We need the sheet for a servo motor's stator: a stack 49 mm long with twelve coils, each wound round its own tooth by a needle. Yearly output is 6,000 stacks.

From the motor's axis outward:
- The rotor has eight poles, is 44.7 mm across and turns at up to 5,000 rpm.
- Each coil has 49 turns of 0.6 mm wire. The needle needs a free lane of 2.2 mm down the middle of every slot.
- Moulded insulators at both ends locate by two 1.8 mm pegs at a radius of 35.4 mm, at 90° and 270°.
- An aluminium housing with a 75 mm bore is shrunk on. At 0° a 3 mm pin passes through its wall and reaches in to a radius of 36.3 mm, to stop the stack from turning when heat loosens the fit.

Peak torque is 5.7 N m.

Eight poles at 5,000 rpm mean 333 Hz in the iron, so I choose 0.35 mm silicon steel, M270-35A. The stack takes 140 sheets, which makes 840,000 a year and pays for a four-station progressive die.

The outside is 75.1 mm, for 0.1 mm of shrink fit. The 46 mm bore leaves a gap of about 0.65 mm to the rotor. Teeth are 6 mm wide. Each tooth's flux splits in two behind it, so the yoke needs 3 mm; it has 3.15 mm behind the slots.

The slot's mouth is 2.5 mm, just enough for the needle's lane, and the shoes beside it hold the coil in. Slot corners have a 0.5 mm radius.

The notch for the pin, 3.1 mm wide, and both peg holes lie behind teeth, where the iron is deepest. The pin catches only eight or nine sheets, so the steel is coated with self-bonding varnish, and the stack is baked under pressure into one piece.

CAD program (FreeCAD, mm):

```python
"""Stator lamination."""

import FreeCAD as App
import Part
from FreeCAD import Vector
from math import cos, pi, radians, sin, tan

SHRINK = 0.1
STATOR_D = 75
SLOTS = 12
STATOR_BORE = 46
SHEET = 0.35
TOOTH_W, SHOE_X, SHOE_SLOPE, YOKE_X, SLOT_MOUTH, SLOT_R = 6, 24.8, 33, 33.5, 2.5, 0.5
NEEDLE_LANE = 2.2  # left free in the middle of each slot for the winding needle
PEG_D = 2
PEG_R = 35.4
PIN_D = 3
PIN_TIP = 36.3
PIN_PLAY = 0.1
COIL_GAP = NEEDLE_LANE / 2 / cos(pi / SLOTS)
Z = Vector(0, 0, 1)


def polar(r, angle):
    return r * cos(radians(angle)), r * sin(radians(angle))


def circle_of(r, count, start=0):
    return [polar(r, start + 360 * k / count) for k in range(count)]


def lean(depth, angle):
    """How far a line that leans by the angle moves aside over the depth."""
    return depth * tan(radians(angle))


PEGS = circle_of(PEG_R, 2, 90)


def outline(points):
    """A closed face through (x, y) or (x, y, corner radius)."""
    corners = []
    for i, (x, y, *r) in enumerate(points):
        p = Vector(x, y, 0)
        if not r:
            corners.append([p])
            continue
        radius = r[0]
        a = (Vector(*points[i - 1][:2], 0) - p).normalize()
        b = (Vector(*points[(i + 1) % len(points)][:2], 0) - p).normalize()
        half = a.getAngle(b) / 2
        setback = radius / tan(half)
        middle = p + (a + b).normalize() * (radius / sin(half) - radius)
        corners.append([p + a * setback, middle, p + b * setback])
    edges = []
    for i, corner in enumerate(corners):
        edges.append(Part.LineSegment(corners[i - 1][-1], corner[0]).toShape())
        if len(corner) == 3:
            edges.append(Part.Arc(*corner).toShape())
    return Part.Face(Part.Wire(edges))


def mirrored_slot(side):
    """Both flanks of the slot that follows the tooth on x, from the points of one flank."""
    c, s = polar(1, 360 / SLOTS)
    return [*side, *[(x * c + y * s, x * s - y * c, *r) for x, y, *r in side[::-1]]]


def slot_points():
    half, (dx, dy) = 180 / SLOTS, polar(1, 90 + SHOE_SLOPE)
    nx, ny = polar(1, half - 90)
    run = (SLOT_MOUTH / 2 - SHOE_X * nx - TOOTH_W / 2 * ny) / (dx * nx + dy * ny)
    tip, (ux, uy) = (SHOE_X + run * dx, TOOTH_W / 2 + run * dy), polar(2.5, half)
    return mirrored_slot([(tip[0] - ux, tip[1] - uy), tip, (SHOE_X, TOOTH_W / 2, SLOT_R), (YOKE_X, TOOTH_W / 2, SLOT_R), (YOKE_X, lean(YOKE_X, half) - COIL_GAP)])


PIN_NOTCH = [(x, y, 0.3) for x, y in ((PIN_TIP - PIN_PLAY, -(PIN_D + PIN_PLAY) / 2), (STATOR_D / 2 + 0.5, -(PIN_D + PIN_PLAY) / 2),
                                      (STATOR_D / 2 + 0.5, (PIN_D + PIN_PLAY) / 2), (PIN_TIP - PIN_PLAY, (PIN_D + PIN_PLAY) / 2))]

lamination = Part.makeCylinder((STATOR_D + SHRINK) / 2, SHEET)
# The seam of the bore lies in a slot mouth
bore = Part.makeCylinder(STATOR_BORE / 2, SHEET).rotated(Vector(), Z, 180 / SLOTS)
slot = outline(slot_points()).extrude(Z * SHEET)
slots = [slot.rotated(Vector(), Z, 360 * k / SLOTS) for k in range(SLOTS)]
notch = outline(PIN_NOTCH).extrude(Z * SHEET)
pegs = [Part.makeCylinder(PEG_D / 2, SHEET, Vector(x, y, 0)) for x, y in PEGS]

result = lamination.cut([bore, *slots, notch, *pegs]).removeSplitter()
Part.show(result)
```
